A gear housing for a furniture actuator ties motor, screw and tube together, carrying 4000 N of pull from front bearing to rear plate and 6.8 N m from the tube, splashed indoors (IP44), 50,000 a year, under 90 mm high. In mm rearward along the screw from the worm's axis, it takes a 6300 bearing (35×11) from −20, a Ø39.3 wheel, a 6203 (40×12) from 9, a Ø39.6 clevis foot and, at 31.5, a plate for 4.5×25 screws at 35×34; the Ø35 tube, with a 14 wide channel 31.5 above the screw, ends at −34, and its board at −9.6. The worm lies 23 above the screw; its Ø59 motor, with a Ø54.5 register that reaches 2 into the housing and holds a Ø19 centring bore and two M4 holes 48 apart, tilted 6°, seats 26 to one side, over a Ø8.9 cable sleeve, and opposite, its 8×6 bush ends at 13.2 and a cover starts at 22.

Two bearings, a crossing motor and a tube must stay true to each other while 4000 N passes through. I injection mould the housing in PA6-GF30, so the bearing seats come moulded in; a metal casting would need them machined.

- **Bores:** they widen rearward, from 29 to 35 and 40 mm, so one core draws out and the screw slides in from behind.
- **Pull:** the shoulder ahead of the front bearing sees 4000 N / (π/4 × (35² − 29²) mm²) = 13 MPa. The four plate screws take 1000 N each and bite about 21 mm into solid blocks.
- **Tube:** its socket has 0.15 mm of play all round. Two M4 bolts close the 1.3 mm slit by 2 × 0.15 = 0.3 mm to grip the tube's channel.
- **Motor:** the worm's tunnel is 18.75 mm outside at its mouth and enters the motor's bore to centre it.

Elsewhere, cores keep most walls near 3 mm, which limits sink marks.

The model, in CadQuery:

```python
"""Housing."""

import cadquery as cq
from math import cos, radians, sin

WALL, DRAFT, FINE_DRAFT = 3, 1, 0.6  # mouldings
HALF, FRONT, REAR, BOTTOM, TOP = 22, -34, 31.5, -24, 43
TOP_HALF, SHOULDER, BEVEL = 11.5, 36.5, 5
SEAT_R, SEAT_Y, WORM_Z = 31, 26, 23
LEDGE, FAR_TOP, ROOM_R, ROOM_TOP, RIB_X, BLOCK_X, BARREL_R, TUNNEL_D = 35.5, 14, 27.5, 34.5, -12, 5.5, 23, 19
BOLT_R, BOLT_ANGLE = 24, 6
MOTOR_BOLTS = [(s * BOLT_R * cos(radians(BOLT_ANGLE)), WORM_Z + s * BOLT_R * sin(radians(BOLT_ANGLE))) for s in (-1, 1)]
COLLAR_X, COLLAR_R, EAR_HALF = -69, 21.5, 9.5
PINCH_X, PINCH_Z, NUT_POCKET, POCKET_Y = (-62, -48), 37.5, 7.4, 6.2
SLIT_END, SLIT_EYE = -39.5, 3.5
SLIT = 1.3  # open to the mouth
LOCK_X, LOCK_Z, LOCK_BOSS, LOCK_Y = -54, 22, 9.5, -10.2
SOCKET_PLAY = 0.15  # round the tube before the collar is drawn shut
MARK_X, MARK_Z, MARK_D = -58.5, 28.5, 5
CORD_Y = 19
CORD_OFF = 11.5
CORD_ANGLE = 15
CORD_FACE = 31.5
CORD_NECK = 8.5
TAB_X = (21, 26)
CUP_D = 10.5
CUP_Y = -20
BOLT_SINK = 1.2
PLATE_T = 3
PLATE_TOP = 25
PLATE_PITCH = (35, 34)
PLATE_SCREW = 4.5
PLATE_SCREW_L = 25
CLEVIS_X = 21
TUBE_R = 17.5
CHANNEL_W = 14
CHANNEL_TOP = 31.5
TUBE_WALL = 1.5
LOCK_PILOT = 2.3
SCREW_D = 14
FRONT_BEARING, FRONT_BEARING_X = (18, 35, 11), -20  # 6300: inner ring, outside, width
REAR_BEARING = (24.4, 40, 12)
REAR_BEARING_X = 9
SOCKET_D = 13
BUSH_D, BUSH_SEAT, BUSH_L, BUSH_Y = 8, 7.9, 6, -13.2  # the worm's shoulder keeps the bush in
REGISTER_L = 2
BOARD_T = 1.6
BOARD_Z = 27.5
SWITCH_W = 6.4
SWITCH_H = 10.2
PLUNGER_H = 3
PRESSED = 1.7
CAM_TOP = BOARD_Z - BOARD_T - SWITCH_H - PLUNGER_H + PRESSED


def xz(y=0):
    """A workplane across the motor's axis; it faces -y."""
    return cq.Workplane("XZ", origin=(0, y, 0))


def yz(x=0):
    """A workplane across the screw's axis; it faces +x."""
    return cq.Workplane("YZ", origin=(x, 0, 0))


def spun(*steps, at):
    """Revolves (height, diameter) steps about the y axis of a plane."""
    points = [(0, steps[0][0]), *[(d / 2, h) for h, d in steps], (0, steps[-1][0])]
    return cq.Workplane(at).polyline(points).close().revolve(360, (0, 0), (0, 1))


def span(plane, x0, x1, y0, y1, amount, taper=DRAFT, both=False):
    """A block on the rectangle between two corners."""
    return (
        plane.moveTo((x0 + x1) / 2, (y0 + y1) / 2)
        .rect(x1 - x0, y1 - y0)
        .extrude(amount, both=both, taper=taper)
    )


def disc(plane, x, y, d, amount, taper=DRAFT, both=False):
    return plane.moveTo(x, y).circle(d / 2).extrude(amount, both=both, taper=taper)


def along(x, y=0, z=0):
    """A plane whose y axis runs along the screw."""
    return cq.Plane((x, y, z), (0, 1, 0), (0, 0, -1))


def across(x, z):
    """A plane whose y axis runs along the motor; its x axis points down."""
    return cq.Plane((x, 0, z), (0, 0, -1), (1, 0, 0))


def round_room(y, amount):
    """The round hollow about the motor's axis, its seam at the bottom, clear of the barrel's crest"""
    plane = cq.Plane((0, y, WORM_Z), (0, 0, -1), (0, -1, 0))
    return cq.Workplane(plane).circle(ROOM_R).extrude(amount, taper=DRAFT)


def motor_room():
    """The hollow under the motor, up to the sloping roof"""
    roof, floor, knee = TOP - WALL, ROOM_TOP - 0.8, TOP_HALF + 1.5
    outline = [(0, -HALF), (SEAT_Y, -HALF), (SEAT_Y, roof + SEAT_Y - knee), (knee, roof), (1 - TOP_HALF, roof - 0.4),
               (-15, roof - 3), (-15, floor), (0, floor)]
    return round_room(SEAT_Y, SEAT_Y + HALF).intersect(
        yz(-SEAT_R).polyline(outline).close().extrude(2 * SEAT_R)
    )


def board_room():
    """The corner behind the front wall that the board's tail enters"""
    return span(xz(), FRONT + WALL + 0.5, -BOLT_R, WORM_Z + 1, LEDGE - WALL, WALL - TOP_HALF)


def corner_core():
    """Hollows the collar's ears and their root from the motor's side"""
    between, roof = sum(PINCH_X) / 2, TOP - 2.5
    depth = TOP_HALF + EAR_HALF - WALL - 0.5
    core = span(xz(TOP_HALF), SLIT_END, FRONT + 4, LEDGE, roof, depth)
    for x, half in ((between, 1.5), (SLIT_END, 2.5)):
        core = core.union(span(xz(TOP_HALF), x - half, x + half, CHANNEL_TOP + 2, roof, depth))
    return core.union(
        xz(TOP_HALF)
        .polyline([(FRONT + 2.5, LEDGE), (FRONT + 5, LEDGE), (FRONT + 8, roof), (FRONT + 2.5, roof)])
        .close()
        .extrude(2 * TOP_HALF + 1, taper=DRAFT)
    )


def housing_cores():
    """All that is cored out round the barrel, the worm's tunnel and the bosses"""
    inside, (boss_x, boss_z) = FRONT + WALL, MOTOR_BOLTS[0]
    sides = []
    for side, top in ((1, FAR_TOP), (-1, -WALL)):
        sides.append(span(xz(side * HALF), inside, RIB_X - WALL, BOTTOM - 1, top, side * HALF))
        sides.append(span(xz(side * HALF), RIB_X, REAR - WALL, BOTTOM - 1, top, side * HALF))
    cores = sides[0]
    for core in sides[1:]:
        cores = cores.union(core)
    cores = cores.cut(disc(xz(), 0, WORM_Z, 2 * SEAT_R, -SEAT_Y))

    # under the side cover
    cover_room = span(xz(-HALF), inside, REAR, 0, ROOM_TOP, -HALF).intersect(
        round_room(-HALF, -HALF).union(span(xz(-HALF), FRONT, 0, -1, TOP, -HALF, taper=0))
    )
    for core in (cover_room, motor_room(), board_room(), corner_core()):
        cores = cores.union(core)

    bearing = FRONT_BEARING[1] + 2 * WALL
    cores = cores.cut(
        spun((FRONT, bearing - 6), (-25, bearing - 6), (-22, bearing), (RIB_X - 2, bearing), (RIB_X - 1, 2 * BARREL_R),
             (REAR, 2 * BARREL_R), at=along(0))
    ).cut(
        spun((CUP_Y, 8), (-15.5, 8.2), (-15.5, 13), (-9.5, 13.2), (-9.5, TUNNEL_D + 0.1), (0, TUNNEL_D + 0.5),
             (SEAT_Y, TUNNEL_D - 0.25), at=across(0, WORM_Z))
    )
    for x, z in MOTOR_BOLTS:
        cores = cores.cut(spun((CUP_Y, 8), (0, 8.6), (SEAT_Y - REGISTER_L, 8), at=across(x, z)))
    # block for the plate's screws
    cores = cores.cut(span(xz(), BLOCK_X, REAR + 1, -HALF, HALF, HALF, both=True))
    # ribs of the front boss
    reach = -CUP_Y - 3
    return cores.cut(
        span(xz(), FRONT, boss_x + 1.2, boss_z - 1.2, boss_z + 1.2, reach, FINE_DRAFT, both=True)
    ).cut(
        span(xz(), boss_x - 1.2, boss_x + 1.2, -1, boss_z, reach, FINE_DRAFT, both=True)
    )


def tube_socket():
    radius, half, length = TUBE_R + SOCKET_PLAY, CHANNEL_W / 2 + SOCKET_PLAY, FRONT - COLLAR_X
    socket = (
        yz(COLLAR_X)
        .circle(radius)
        .extrude(length)
        .union(span(yz(COLLAR_X), -half, half, 0, CHANNEL_TOP + SOCKET_PLAY, length, taper=0))
    )
    socket = socket.edges("|X").edges(">Z").fillet(1 + SOCKET_PLAY)
    socket = (
        socket.edges("|X")
        .edges(cq.selectors.BoxSelector((COLLAR_X, -half - 1, 1), (FRONT, half + 1, radius)))
        .fillet(0.8)
    )
    return (
        socket.union(spun((0, 2 * TUBE_R + 3), (5, 2 * TUBE_R + 2.8), (8, 2 * TUBE_R - 1), at=along(COLLAR_X)))
        # way for the board
        .union(span(yz(FRONT), -CHANNEL_W / 2, CHANNEL_W / 2, TUBE_R - 0.3, CHANNEL_TOP - TUBE_WALL, WALL + 1.5))
        # recess for the end of the inner switch
        .union(span(yz(FRONT), -SWITCH_W / 2 - 1, SWITCH_W / 2 + 1, CAM_TOP + 0.6, BOARD_Z, WALL - 0.6))
    )


def screw_bore():
    """Both bearing seats and the holes for the plate's screws"""
    small, large, step = FRONT_BEARING[1], REAR_BEARING[1], FRONT_BEARING_X + FRONT_BEARING[2]
    wall, depth = FRONT + WALL + 1, PLATE_SCREW_L - PLATE_T + 1
    bore = spun((FRONT, SCREW_D + 2), (wall, SCREW_D + 2.2), (wall, small - 7.4), (FRONT_BEARING_X, small - 6),
                (FRONT_BEARING_X, small), (step, small), (step, large - 0.1), (REAR_BEARING_X, large), (CLEVIS_X, large),
                (REAR, large + 0.2), at=along(0))
    for y in (-PLATE_PITCH[0] / 2, PLATE_PITCH[0] / 2):
        for z in (-PLATE_PITCH[1] / 2, PLATE_PITCH[1] / 2):
            bore = bore.union(
                spun((-depth, 0.78 * PLATE_SCREW), (-1, 0.85 * PLATE_SCREW), (0, PLATE_SCREW + 0.1), at=along(REAR, y, z))
            )
    for y in (-11.5, 11.5):  # cores under the motor's rear boss
        bore = bore.union(spun((-12, 1.8), (0, 2.2), at=along(REAR, y, 19.8)))
    return bore


def worm_bore():
    """The worm's tunnel and the seat of its tip bush"""
    mouth = BUSH_Y + BUSH_L
    return spun((BUSH_Y, BUSH_SEAT), (mouth - 0.6, BUSH_SEAT), (mouth, BUSH_D + 0.2), (mouth, SOCKET_D + 0.6),
                (SEAT_Y, SOCKET_D + 1.4), at=across(0, WORM_Z))


def collar_slit():
    top = cq.Workplane("XY", origin=(0, 0, TOP))
    eye = disc(top, SLIT_END, 0, SLIT_EYE, CHANNEL_TOP - TOP, FINE_DRAFT)
    top = cq.Workplane("XY", origin=(0, 0, TOP))
    return eye.union(span(top, COLLAR_X - 1, SLIT_END, -SLIT / 2, SLIT / 2, CHANNEL_TOP - TOP, FINE_DRAFT))


def cord_notch(neck=CORD_NECK):
    """The neck of the strain relief, about the motor's axis."""
    r, reach = neck / 2, SEAT_Y - CORD_Y
    return (
        yz(-CORD_FACE)
        .moveTo(0, CORD_OFF - r)
        .lineTo(reach, CORD_OFF - r - 0.2)
        .lineTo(reach, CORD_OFF + r + 0.2)
        .lineTo(0, CORD_OFF + r)
        .threePointArc((-r, CORD_OFF), (0, CORD_OFF - r))
        .close()
        .extrude(12)
    )


housing = span(xz(), FRONT, 0, 0, TOP + 1, HALF, both=True).union(
    span(xz(), FRONT, REAR + 1, BOTTOM, PLATE_TOP, HALF, both=True)
)
# the front wall is cut back under the cable
housing = housing.cut(
    yz()
    .polyline([(TOP_HALF, FAR_TOP), (SEAT_Y, 0), (SEAT_Y, TOP + 2), (TOP_HALF, TOP + 2)])
    .close()
    .extrude(FRONT - 1)
)
# motor seat
housing = housing.union(disc(xz(), 0, WORM_Z, 2 * SEAT_R, SEAT_Y, both=True))
# bevels, flat top and the seat's slope
keel = BOTTOM + BEVEL - HALF
housing = housing.intersect(
    yz(REAR)
    .polyline([(0, keel), (SEAT_Y, keel + SEAT_Y), (SEAT_Y, TOP + SEAT_Y - TOP_HALF), (TOP_HALF, TOP),
               (-TOP_HALF, TOP), (-HALF, SHOULDER), (-HALF, BOTTOM + BEVEL)])
    .close()
    .extrude(COLLAR_X - REAR)
)
# collar
collar_l = FRONT - COLLAR_X + WALL - 0.5
collar = disc(yz(COLLAR_X), 0, 0, 2 * COLLAR_R, collar_l, taper=0).union(
    span(yz(COLLAR_X), -EAR_HALF, EAR_HALF, 0, TOP, collar_l, taper=0)
)
housing = housing.union(collar).union(
    spun((LOCK_Y - 1.2, LOCK_BOSS), (0, LOCK_BOSS + 0.4), at=across(LOCK_X, LOCK_Z))
)
for hollow in (housing_cores(), tube_socket(), collar_slit(), screw_bore(), worm_bore()):
    housing = housing.cut(hollow)
for x in PINCH_X:
    housing = housing.cut(
        spun((-EAR_HALF, 4.5), (POCKET_Y, 4.5), (POCKET_Y, 7.6), (EAR_HALF, 7.8), at=across(x, PINCH_Z))
    )
# pockets for M4 nuts, ISO 4032
housing = housing.cut(
    xz(-EAR_HALF)
    .pushPoints([(x, PINCH_Z) for x in PINCH_X])
    .polygon(6, NUT_POCKET / cos(radians(30)))
    .extrude(POCKET_Y - EAR_HALF, taper=DRAFT)
)
housing = (
    housing.cut(
        spun((LOCK_Y - 3, 6.4), (LOCK_Y, 6.2), (LOCK_Y, LOCK_PILOT + 0.1), (0, LOCK_PILOT), at=across(LOCK_X, LOCK_Z))
    )
    .cut(spun((-EAR_HALF, MARK_D), (0.3 - EAR_HALF, MARK_D - 0.2), at=across(MARK_X, MARK_Z)))
    .cut(spun((CUP_Y, 2.8), (BUSH_Y - 0.9, 2.7), at=across(0, WORM_Z)))
)
for x, z in MOTOR_BOLTS:
    floor = CUP_Y + BOLT_SINK
    housing = housing.cut(
        spun((-HALF, CUP_D + 0.4), (floor, CUP_D + 0.3), (floor, 4.9), (0, 4.5), (SEAT_Y - REGISTER_L, 5), at=across(x, z))
    )
# seat of the cover's tab
housing = housing.cut(span(xz(-HALF), TAB_X[0] - 0.2, REAR, SHOULDER - 0.5, TOP, -5))
housing = housing.cut(
    cord_notch().rotate((0, 0, 0), (0, 1, 0), CORD_ANGLE).translate((0, CORD_Y, WORM_Z))
)

result = housing
```
